Shaft of a small drone motor, turning at 32,000 rpm. Heights are from the underside of the lower bearing.

- Two ball bearings, bore 3 mm, from 0 to 3 and from 5.9 to 8.9.
- A 0.3 mm shim lies outside each bearing; the end float is 0.1 mm.
- The rotor's hub has a 2 mm H6 bore from 9.2 to 12.3, with a 0.2 mm chamfer at its lower end. This joint alone holds the rotor down against thrust. Threads in the hub pass 0.5 mm from the bore, so it must not be overstrained.
- A propeller with a 1.5 mm bore sits on the hub and is centred by the shaft; its bore is 5.4 mm deep.
- The shaft must be held from below, through a 6.5 mm opening, and come out again to change bearings.
- Loads: 3.8 N of thrust; in a crash, 100 N sideways at the hub's top.
- Outdoors. 8,000 a year.

Three bores in a row give three diameters: a 3 mm journal 9.6 mm long, a 2.015 mm seat and a 1.48 mm pin that stands 4 mm into the propeller.

The crash load sets the material. At the shoulder under the hub, 100 x 3.1 = 310 N mm on a 2 mm section is about 390 MPa, more than soft stainless bears. So it is 420, turned and tapped soft, then hardened and ground on all three diameters. The corner between seat and shoulder has a radius of 0.12 mm, held from 0.1 to 0.15: no wheel grinds a sharp one, and it would be a notch just where the crash stress is highest. Even the round about doubles that stress, to some 800 MPa, but hardened 420 yields above 1,000. At its largest the round reaches 0.16 mm out from the hub's bore, which the bore's 0.2 mm chamfer clears, so the hub still sits flat on the shoulder.

The seat is held to h5, so in the H6 bore it is 0.005 to 0.015 mm tight. Every pair grips, and none overstrains the thin wall beside the threads. Retaining compound backs the fit. The seat's last 0.4 mm tapers down to the pin and guides it into the bore.

An M2 thread 3.6 mm deep in the lower end takes the screw that holds the shaft. That screw seats on the shaft's end, 0.4 mm below the bearing, so shim and float fit between and the bearings aren't squeezed.

The model, in CadQuery:

```python
"""Motor shaft; z = 0 is its lower end, 0.4 mm below the underside of the lower bearing.

LOW_BEARING_Z, RING_Z, BELL_Z and SHAFT_Z are heights from the motor's seat, 0.6 mm below that bearing's underside;
HUB_LOW and HUB_TOP are from BELL_Z, where the rotor's bell sits on its ring.
"""

import cadquery as cq

LOW_BEARING_Z = 0.6
RING_Z = 3.5
RING_H = 5.5
BELL_Z = RING_Z + RING_H
HUB_LOW = 0.8
HUB_TOP = 3.9
SHAFT_D, SEAT_D, PIN_D, PIN_H = 3, 2, 1.5, 4
SEAT_GRIP = 0.015
SHIM_T = 0.3
END_FLOAT = 0.1
SHAFT_Z = LOW_BEARING_Z - SHIM_T - END_FLOAT  # the screw seats on the shaft's end, and leaves the bearings free
SHAFT_LENGTH = BELL_Z + HUB_LOW - SHAFT_Z
SHAFT_THREAD, SHAFT_BREAK, SHAFT_LEAD = 3.6, 0.15, 0.4
SHOULDER_ROUND = 0.12  # 0.1 to 0.15, left by the grinding wheel; clears the 0.2 chamfer in the hub's bore


def shaft_steps():
    """Diameter and upper end of the bearing journal, the bell's seat and the propeller's pin."""
    seat_top = SHAFT_LENGTH + HUB_TOP - HUB_LOW
    return [(SHAFT_D, SHAFT_LENGTH), (SEAT_D + SEAT_GRIP, seat_top), (PIN_D - 0.02, seat_top + PIN_H)]


(journal, shoulder), (seat, seat_top), (pin, length) = shaft_steps()
shaft = (
    cq.Workplane("XZ")
    .moveTo(0, 0)
    .lineTo(journal / 2, 0)
    .lineTo(journal / 2, shoulder)
    .lineTo(seat / 2 + SHOULDER_ROUND, shoulder)
    .tangentArcPoint((-SHOULDER_ROUND, SHOULDER_ROUND), relative=True)
    .lineTo(seat / 2, seat_top - SHAFT_LEAD)
    .lineTo(pin / 2, seat_top)
    .lineTo(pin / 2, length)
    .lineTo(0, length)
    .close()
    .revolve(360, (0, 0, 0), (0, 1, 0))
    .faces("<Z or >Z")
    .edges()
    .chamfer(SHAFT_BREAK)
    .cut(cq.Workplane("XY").circle(2 / 2).extrude(SHAFT_THREAD))
    .cut(cq.Workplane("XY").circle(1.6 / 2).extrude(SHAFT_THREAD + 1.2))
)

result = shaft
```
